This part closes the fan's side of a robot vacuum's dust bin, so that exhaust air cannot return to the filters. Coordinates start at the floor under the machine's middle, y forward. The fan's top is at z 50, centred at (0, −113.5), and a foam ring 38 across on it must stay free. Two posts of the bin, for 2.9 mm screws, end at z 60.5, at (±24.5, −150). So do the bin's walls round the latch, 44 wide outside with their front at y −144; its wall round the fan's side ends at z 51.2, and its rim is at z 67. The bin's filter top hinges here on knurled 1.5 mm pins, pressed into this part, at y −148.5, z 64.6, with arms from x 31 to 35 on both sides, and should stop at 110°. A latch tongue 22 wide, from y −158.3 to −150.9, slides up through the part; carried tail down, the full bin hangs on it with 8 N. On the right a contact block, z 53 to 60.5 at x 109 to 115, y −92, needs holding in place. Dusty air, 20,000 a year.

The cover has two levels because its neighbours do. A 2 mm plate at z 60.5 rests on the posts and closes the exhaust duct. Ahead of y −143.6 it steps down to the fan's top at z 50, which leaves room for the filter top's neck. A 39 mm hole there clears the foam ring.

The tongue passes through a slot with 0.3 mm of play, so the 8 N from a hanging bin bears mainly on the plate's edge, close below the catch, and little on the latch's guides. A block behind the tongue fills the bin's outline up to z 67. A second block holds the contacts down, and a tab inside holds them outward.

Ears 3 mm thick stand just outside the hinge arms, and a bar behind each arm stops the top at 110°. Polycarbonate is tough enough for ears that take the knocks of an open lid. The moulding needs only a side pin for each hinge hole.

The part in build123d (millimetres):

```python
"""Fan cover."""

import math
from build123d import *

DRAFT = 0.6  # degrees
THIN = 2
GAP = 0.3  # between mouldings that only pass each other
CLEAR = 3.2
KNURLED = 0.01
SIDES = (1, -1)  # right, left
BIN_X, BIN_FRONT, BIN_R, BIN_TOP, BIN_SHELF, BIN_WALL = 115, -42.5, 162.2, 67, 60.5, 2.2
LATCH_W = 34
LATCH_FACE = -158.3
TONGUE_X = 11
TONGUE_T = 7.4
FAN = (0, -113.5)
FAN_D = 58
FAN_Z = (16, 50)
DUCT_R = 152
DUCT_END = -106
TOP_HINGE, TOP_ARM_X, TOP_OPEN = -148.5, (31, 35), 110
COVER_STEP, FAN_COVER_SCREWS = -143.6, [(s * 24.5, -150) for s in SIDES]
FLAP_Z = 64.6
CONTACT_Y = -92
CONTACT_Z = 53


def polar(r, angle, centre=(0, 0)):
    return centre[0] + r * math.cos(math.radians(angle)), centre[1] + r * math.sin(math.radians(angle))


def heading(a, b):
    return math.degrees(math.atan2(b[1] - a[1], b[0] - a[0]))


BIN_PLATE, FLAP_TOP = BIN_SHELF + THIN, FLAP_Z + THIN
FAR = 200  # beyond the body


def rect(x0, x1, y0, y1, r=0):
    with BuildSketch() as sketch:
        with Locations(((x0 + x1) / 2, (y0 + y1) / 2)):
            Rectangle(abs(x1 - x0), abs(y1 - y0))
        if r:
            fillet(sketch.vertices(), r)
    return sketch.sketch


def discs(d, *points, bore=0):
    with BuildSketch() as sketch:
        with Locations(*(points or [(0, 0)])):
            Circle(d / 2)
            if bore:
                Circle(bore / 2, mode=Mode.SUBTRACT)
    return sketch.sketch


def belted(circles, grow=0):
    """The outline of a belt round circles (x, y, r), listed anticlockwise."""
    ring = [(x, y, r + grow) for x, y, r in circles]
    pairs = list(zip(ring, ring[1:] + ring[:1]))
    ways = [heading(a, b) - math.degrees(math.acos((a[2] - b[2]) / math.dist(a[:2], b[:2]))) for a, b in pairs]
    with BuildSketch() as sketch:
        with BuildLine():
            for (a, b), way, onward in zip(pairs, ways, ways[1:] + ways[:1]):
                Line(polar(a[2], way, a), polar(b[2], way, b))
                ThreePointArc(polar(b[2], way, b), polar(b[2], way + (onward - way) % 360 / 2, b), polar(b[2], onward, b))
        make_face()
    return sketch.sketch


PLANES = {"z": (Plane.XY, 1), "x": (Plane.YZ, 1), "y": (Plane.XZ, -1)}


def prism(outline, start, end, along="z", taper=DRAFT):
    """The outline (a sketch or a list of them) drawn from start to end along an axis, its sides leaning in by the draft."""
    plane, sign = PLANES[along]
    way, solids = math.copysign(1, sign * (end - start)), []
    for face in (f for sketch in (outline if isinstance(outline, list) else [outline]) for f in sketch.faces()):
        solid = extrude(Pos(0, 0, sign * start) * face, abs(end - start), (0, 0, way), mode=Mode.PRIVATE).solid()
        if taper:
            solid = solid.draft([f for f in solid.faces() if abs(f.normal_at().Z) < 0.5], Plane((0, 0, sign * start), z_dir=(0, 0, way)), taper)
        solids.append(plane.location * solid)
    return solids if len(solids) > 1 else solids[0]


def pad(outline, start, end, along="z", taper=DRAFT):
    add(prism(outline, start, end, along, taper))


def pocket(outline, start, end, along="z", taper=DRAFT):
    add(prism(outline, start, end, along, taper), mode=Mode.SUBTRACT)


def bore(d, points, start, end, along="z"):
    pocket(discs(d, *points), start, end, along, 0)


def cut(*solids):
    add(list(solids), mode=Mode.SUBTRACT)


def bin_outline(inset=0):
    with BuildSketch() as sketch:
        add(rect(inset - BIN_X, BIN_X - inset, -FAR, BIN_FRONT - inset) & discs(2 * (BIN_R - inset)))
        fillet(sketch.vertices(), max(4 - inset, 1))
    return sketch.sketch


def clean_side(grow=0):
    """Plan of the fan's bay, of the duct along the grilles and of the corner with the contacts."""
    bay = belted([(*FAN, FAN_D / 2 + 1.3), (-33, -149, 8), (33, -149, 8)], grow)
    return bay + (rect(-FAR, FAR, -FAR, DUCT_END + grow) - discs(2 * (DUCT_R - grow))) + rect(102 - grow, FAR, -FAR, CONTACT_Y + 9 + grow)


def hinge_holes(d, y, x):
    """What the side cores form of a hinge: a hole from each side, in to x."""
    return {way: [prism(discs(d, (y, FLAP_Z)), s * FAR, s * x, "x", 0)] for way, s in (("+X", 1), ("-X", -1))}


def hinge_stop(y, angle):
    """Where the face of a stop lies that a lid meets at that angle."""
    return y - THIN * math.tan(math.radians(angle / 2))


def cover_roof(inset=0):
    return (clean_side(-0.2 - inset) & bin_outline(BIN_WALL + GAP)) - rect(-45, 45, COVER_STEP - inset, 0)


def cover_holes():
    return hinge_holes(1.5 - KNURLED, TOP_HINGE, TOP_ARM_X[1])


FAN_SEAL_D = (38, 24)

half, (inner, outer), stop = LATCH_W / 2, TOP_ARM_X, hinge_stop(TOP_HINGE, TOP_OPEN)
guide = rect(-half - 5.6, half + 5.6, -FAR, COVER_STEP + 0.4)
with BuildPart() as cover:
    pad(cover_roof(), BIN_SHELF, BIN_PLATE)
    pad(cover_roof() - cover_roof(THIN) - guide, BIN_SHELF, FAN_Z[1])
    pad((clean_side(-0.35) & rect(-45, 45, COVER_STEP - 1, 0)) - guide - discs(FAN_SEAL_D[0] + 1, FAN), FAN_Z[1], FAN_Z[1] + THIN)
    pad((clean_side(-0.35) & rect(-45, 45, COVER_STEP - 1, COVER_STEP + 0.15)) - guide, FAN_Z[1], BIN_PLATE)
    bore(CLEAR, FAN_COVER_SCREWS, BIN_SHELF, BIN_PLATE)
    # the filler over the latch backs its tongue; the one over the contacts holds them down, and a tab holds them out
    pad(discs(2 * BIN_R - 0.2) & rect(-half - 0.2, half + 0.2, -FAR, LATCH_FACE - 0.15), BIN_SHELF, BIN_TOP)
    pocket(rect(-TONGUE_X - GAP, TONGUE_X + GAP, LATCH_FACE - 0.15, LATCH_FACE + TONGUE_T + GAP), BIN_SHELF, BIN_PLATE, taper=0)
    pad(rect(BIN_X - 2.8, BIN_X - 0.2, CONTACT_Y - 5, CONTACT_Y + 5), BIN_SHELF, BIN_TOP)
    pad(rect(BIN_X - 7.8, BIN_X - 6.1, CONTACT_Y - 4, CONTACT_Y + 4), BIN_SHELF, CONTACT_Z + 1)
    # ears and stops of the top's hinge
    pad([rect(s * (outer + 0.2), s * (outer + 3.2), stop - 1, TOP_HINGE + 3.5) + rect(s * (inner - 2), s * (outer + 3.2), stop - 3.2, stop) for s in SIDES], BIN_PLATE, FLAP_TOP)
    cut(*(solid for solids in cover_holes().values() for solid in solids))

result = cover.part
```
